I need the outer frame of a pull-out wire shelf for a lab fridge. There are four shelves in each, so 8,000 frames a year.

The frame slides in two channels, one at each side. Their webs are 518 apart and they are 17 high inside, with flanges that leave 489 free between them. At the back each channel ends in a tab, as wide as the flanges, which stops the shelf. Four cross rods, 7 thick and 500 long, will be welded between the frame's sides. Nineteen 4 mm wires, 645 long, run from front to back on top of it. A stiffening wire is welded under the front and the rear side, and touches each at its ends and over the middle 8 mm.

A shelf carries 590 N. Drawn out by 300, it has 275 N of that ahead of the channels, centred 149 out. The sides and the thin wires bend together there. Users take shelves out and wash them, and wipe them with 70% ethanol.

One S355 wire, 7 thick, is bent into a rectangle of 514 x 645 outside. That leaves 2 a side between the channels, so the shelf slides freely, and the sides rest well inside the 14.5 mm flanges.

The hard case is the drawn shelf. 275 N x 149 mm = 41,000 N mm bends two 7 mm sides and nineteen 4 mm wires, whose second moments add up to 475 mm⁴. In the sides that is 41,000 x 3.5 / 475 = 302 MPa, against a yield of 355. It should hold, but with so little to spare I want it tested.

The corners are bent to a radius of 10 at the wire's middle. They are tight for a reason: the rear side then meets the stop tabs almost squarely, where a wide curve would wedge in between them.

The wire's two ends meet in the middle of the rear side, where the stiffening wire is welded across the joint. The finished shelf is coated with plastic powder, because bare S355 would rust when washed.

The part in OpenSCAD (millimetres):

```openscad
// Shelf frame.

$fn = 96;

SHELF_W = 507;
SHELF_L = 638;
ROD_D = 7;
BEND_R = 10;  // of the rod's middle line
GAP = 0.2;    // between the rod's two ends
eps = 0.01;

// A straight rod along z, from the origin.
module rod(length) {
    cylinder(d = ROD_D, h = length);
}

// A quarter bend about the origin, from +x to +y.
module bend() {
    rotate_extrude(angle = 90)
        translate([BEND_R, 0])
            circle(d = ROD_D);
}

module shelf_frame() {
    x = SHELF_W / 2 - BEND_R;
    y = SHELF_L / 2 - BEND_R;

    for (side = [0, 1]) mirror([side, 0, 0]) {
        // the back, open in the middle
        translate([GAP / 2, SHELF_L / 2, 0])
            rotate([0, 90, 0])
                rod(x - GAP / 2 + eps);

        // the side
        translate([SHELF_W / 2, y + eps, 0])
            rotate([90, 0, 0])
                rod(2 * (y + eps));

        // the corners
        for (end = [0, 1]) mirror([0, end, 0])
            translate([x, y, 0])
                bend();
    }

    // the front
    translate([-x - eps, -SHELF_L / 2, 0])
        rotate([0, 90, 0])
            rod(2 * (x + eps));
}

shelf_frame();
```
